- 500 a year, plus spares: it is renewed at each service.
- It seals the oblong joint between two stainless plates of a vacuum valve, with air outside and 1e-10 mbar inside.
- Datum: the joint plane, where the plates meet metal to metal.
- One plate, the body flange, has an opening of 84.4 x 20.3 mm with 2.7 mm corner radii. Around it is a well 0.8 mm deep that reaches 4.2 mm outward. The other, the bonnet, has a well of the same outline and depth, which runs on across its middle.
- In each well a 90° knife ridge runs 1.2 mm outside the opening. Its crest is 0.1 mm wide and 0.35 mm from the joint plane.
- The screws can press with about 280 N per mm of ridge.
- Bakeout at 200 °C. Helium leak under 5e-9 mbar l/s.
- Nothing may stand in the opening.

Rubber would let gas through and age in the bakes, so this is a metal seal: annealed oxygen-free copper, soft enough to flow round the ridges.

The crests end up 0.7 mm apart. Sheet of 1 mm makes each ridge bite 0.15 mm and leaves 0.7 mm of copper between them. At that depth the ridge is 0.1 + 2 x 0.15 = 0.4 mm wide, so 280 N/mm presses with about 700 MPa. That should sink it into annealed copper and let the plates close. The wells are 1.6 mm deep together, which leaves room for the copper that is pushed aside.

The ring is 3.7 mm wide all round. Outside, that leaves 0.2 mm to the well's outer wall, which centres it. With that play a ring flush with the opening could slip 0.2 mm into it, where nothing may stand. So the inside keeps 0.3 mm back from the opening all round, at 85.0 x 20.9 mm with 3.0 mm corner radii, and a ring that has slipped is still 0.1 mm clear. The two ridges push aside 2 x 0.15 x 0.25 = 0.075 mm² of copper along the ring; even if all of it went inward, the 1 mm high edge would move in by only about 0.08 mm. One even width suits laser cutting from sheet, with no tool to make. The shape shown is the closed one, with the ridges' grooves in both faces.

The part in FreeCAD (millimetres):

```python
"""Bonnet gasket."""

import FreeCAD as App
import Part
from FreeCAD import Vector

MOUTH_L, MOUTH_W, MOUTH_R = 84.4, 20.3, 2.7
RIDGE, CREST_W, WELL_OUT, WELL_DEPTH = 1.2, 0.1, 4.2, 0.8  # a 90 degree knife ridge and its well, measured from the mouth
GASKET_T, BITE = 1, 0.15  # 5 N m on the screws closes the plates
RIDGE_DEPTH = GASKET_T / 2 - BITE
RIDGE_H = WELL_DEPTH - RIDGE_DEPTH
RIDGE_IN, RIDGE_OUT = RIDGE - CREST_W / 2 - RIDGE_H, RIDGE + CREST_W / 2 + RIDGE_H
GASKET_IN, GASKET_OUT = 0.3, WELL_OUT - 0.2  # the play in the well can't bring the ring into the mouth


def rounded(length, width, r, z):
    x, y = length / 2 - r, width / 2 - r
    arcs = [
        Part.makeCircle(r, Vector(i * x, j * y, z), Vector(0, 0, 1), start, start + 90)
        for i, j, start in ((1, -1, 270), (1, 1, 0), (-1, 1, 90), (-1, -1, 180))
    ]
    edges = []
    for arc, following in zip(arcs, arcs[1:] + arcs[:1]):
        side = Part.makeLine(arc.valueAt(arc.LastParameter), following.valueAt(following.FirstParameter))
        edges += [arc, side]
    return Part.Wire(edges)


def seal_line(out, z):
    return rounded(MOUTH_L + 2 * out, MOUTH_W + 2 * out, MOUTH_R + out, z)


def slab(out, low, high):
    return Part.Face(seal_line(out, low)).extrude(Vector(0, 0, high - low))


def ridge():
    """The bonnet's knife ridge, crest down."""
    outer, inner = [
        Part.makeLoft([seal_line(foot, WELL_DEPTH), seal_line(RIDGE + side * CREST_W / 2, RIDGE_DEPTH)], True, True)
        for foot, side in ((RIDGE_OUT, 1), (RIDGE_IN, -1))
    ]
    return outer.cut(inner)


def gasket_blank():
    blank = slab(GASKET_OUT, -GASKET_T / 2, GASKET_T / 2)
    return blank.cut(slab(GASKET_IN, -GASKET_T, GASKET_T))


gasket = gasket_blank()
for turn in (0, 180):
    gasket = gasket.cut(ridge().rotated(Vector(0, 0, 0), Vector(1, 0, 0), turn))

result = gasket
Part.show(result)
```
